Between a door closer's forearm and the shoe on the door frame we need a small joint that swings both ways, since frames are seldom true.

Its two axes cross at right angles, 13 mm apart. At the shoe's end it turns on a Ø5 pin between two cheeks 12.7 mm apart, where a wave washer needs 0.8 mm of that width. At the other end is the forearm's flat eye, 5 mm thick, which tilts on a Ø4 rivet. The rivet steps down to Ø3 at its far end, where it is closed against its shoulder. The eye runs on to 0.2 mm from the shoe's pin and takes the pushes, so this part has only to pull, with up to 890 N.

100,000 a year, for indoor use.

Since it only pulls, a strip wrapped round the shoe's pin is enough. It is blanked and pierced from 1.9 mm DC01, bent to a U round a mandrel, and painted.

The U is 5.4 mm wide inside, which suits both the 5 mm pin and the 5 mm eye. Its inner radius of 2.7 mm is well over the strip's thickness, so it bends without cracking.

The strip is 11.9 mm wide at the pin, all that the shoe and its wave washer leave, and narrows to 10.5 mm round the rivet. One cheek has a 4.2 mm hole for the rivet's body and the other a 3.1 mm hole for its tail. The shoulder then bears on the second cheek and keeps the fork open.

Beside the larger hole the pull is 445 / ((10.5 - 4.2) × 1.9) = 37 MPa.

The model, in CadQuery:

```python
"""Knuckle."""

import cadquery as cq

KNUCKLE_T, KNUCKLE_GAP, KNUCKLE_TIP, KNUCKLE_L = 1.9, 5.4, 10.5, 13
CROSS_RIVET = 4
RIVET_PLAY = 0.2
RIVET_STEP = 1
TAIL_PLAY = 0.1
SHOE_T = 1.9
SHOE_W = 16.5
WAVE_GAP = 0.8  # a wave washer takes the rattle out of this pivot
KNUCKLE_W = SHOE_W - 2 * SHOE_T - WAVE_GAP


def rivet_holes(d):
    """In the cheek under a rivet's head, and in the one on its shoulder."""
    return d + RIVET_PLAY, d - RIVET_STEP + TAIL_PLAY


def knuckle_cheek(offset, hole):
    """One cheek, x from the shoe pin toward the cross rivet."""
    return (
        cq.Workplane("XZ")
        .workplane(offset=offset)
        .moveTo(0, -KNUCKLE_W / 2)
        .lineTo(KNUCKLE_L, -KNUCKLE_TIP / 2)
        .threePointArc((KNUCKLE_L + KNUCKLE_TIP / 2, 0), (KNUCKLE_L, KNUCKLE_TIP / 2))
        .lineTo(0, KNUCKLE_W / 2)
        .close()
        .moveTo(KNUCKLE_L, 0)
        .circle(hole / 2)
        .extrude(KNUCKLE_T)
    )


inner = KNUCKLE_GAP / 2
outer = inner + KNUCKLE_T

knuckle = (
    cq.Workplane("XY")
    .workplane(offset=-KNUCKLE_W / 2)
    .moveTo(0, -outer)
    .threePointArc((-outer, 0), (0, outer))
    .lineTo(0, inner)
    .threePointArc((-inner, 0), (0, -inner))
    .close()
    .extrude(KNUCKLE_W)
)
for offset, hole in zip((-outer, inner), rivet_holes(CROSS_RIVET)):
    knuckle = knuckle.union(knuckle_cheek(offset, hole))

result = knuckle
```
